If a pivot in the kettle's handle ever wears through, something must still hold the handle's leg to its bracket. That is this part's only job.

Take the pivot axis as datum. The pivot has a 2.4 mm bore and is 8.4 mm long over its ends. The bracket, 2.5 mm thick, is rounded at 9 mm radius above the axis and has straight sides, 18 mm apart, below it. The leg stands 0.7 mm inside the bracket, is 2.5 mm thick, and has a 1.5 mm hole 11 mm from the axis. The leg swings 104 degrees each way, and this part must swing with it without touching the bracket. The lid's edge is 11.5 mm inside the bracket's inner face.

The load after a failure is up to 60 N. It is fitted by hand after the pivot, 3,000 a year.

A closed loop through the pivot's bore, over the bracket and through the leg's hole links leg and bracket even if the pivot is gone. Soft copper wire of 1.2 mm passes both holes and can be closed by hand. Two strands give 2.26 mm², so 60 N is 27 MPa.

The wire is bent as a staple, pushed through, and its ends are twisted together on the outer side, away from the lid. The loop is 12.6 mm wide between wire centres, which clears both ends of the pivot. The bends have a 2.3 mm radius at the wire's centre.

It is drawn tight against both holes, so its far strand runs 10.85 mm from the axis. With the handle right down, that strand passes 0.9 mm from the bracket's straight side. The twist has a single turn, and its hold must be tested. Standing straight out, its cut ends would reach 9 mm past the pivot's outer end, where they can scratch a hand. So the 6 mm twist is folded along the loop, toward the pivot, and the cut ends are filed round. Folded, it reaches 6 mm past the pivot's outer end at most, and its cut ends point along the bracket, not outward.

The part in CadQuery (millimetres):

```python
"""Wire tie. One loop, with the ends twisted together on its outer side and folded toward the pivot.

The origin is the loop's middle: in the plane of the bracket's inner face, 5.725 mm from the pivot axis.
X points outward along the pivot axis, and Y from the pivot toward the leg's hole.
"""

from math import cos, pi, sin
import cadquery as cq

PIVOT_BORE = 2.4
WIRE_D, TIE_HOLE, TIE_Z, TIE_BEND_R = 1.2, 1.5, 11, 2.3
TIE_HALF = 6.3
TIE_LOW = (PIVOT_BORE - WIRE_D) / 2  # drawn tight against both holes
TIE_SPAN = TIE_Z - (TIE_HOLE - WIRE_D) / 2 - TIE_LOW
TWIST_R, TWIST_PITCH, TWIST_TURNS = 0.7, 6, 1
FOLD_R = 1.5  # the twist's middle turns toward the pivot, so that the cut ends can't scratch
CUT_L, CUT_R = 0.6, 0.4  # straight cut ends, filed round

turns = [k * pi / 4 for k in range(round(8 * TWIST_TURNS) + 1)]
side, end = TIE_SPAN / 2 - TIE_BEND_R, 2 * (TIE_HALF - TIE_BEND_R)


def twist_point(a, way):
    """A place on one strand of the folded twist."""
    along = TWIST_PITCH * a / (2 * pi)
    fold = min(along / FOLD_R, pi / 2)
    r = FOLD_R - way * TWIST_R * sin(a)
    return (TIE_HALF + WIRE_D + r * sin(fold), r * cos(fold) - FOLD_R - (along - FOLD_R * fold), way * TWIST_R * cos(a))


def make_half(way):
    """Half the loop and its strand of the twist: through the leg's hole (1) or the pivot's bore (-1)."""
    *twist, (x, y, z) = [twist_point(a, way) for a in turns]
    half = (
        cq.Workplane("XY")
        .moveTo(-TIE_HALF, 0)
        .vLine(way * side)
        .tangentArcPoint((TIE_BEND_R, way * TIE_BEND_R))
        .hLine(end)
        .tangentArcPoint((TIE_BEND_R, -way * TIE_BEND_R))
        .spline(
            [(TIE_HALF + 0.1, way * 2, way * TWIST_R / 2), *twist, (x, y - CUT_L, z)],
            tangents=[cq.Vector(0, -way, 0), cq.Vector(0, -1, 0)],
            includeCurrent=True,
        )
        .polyline([(x, y - CUT_L, z), (x, y - 2 * CUT_L, z)])
        .wire()
    )
    return (
        cq.Workplane("XZ")
        .center(-TIE_HALF, 0)
        .circle(WIRE_D / 2)
        .sweep(half, transition="transformed")
    )


tie = make_half(1).union(make_half(-1))

result = tie.faces("%PLANE").edges().fillet(CUT_R)  # the cut ends are the only flat faces
```
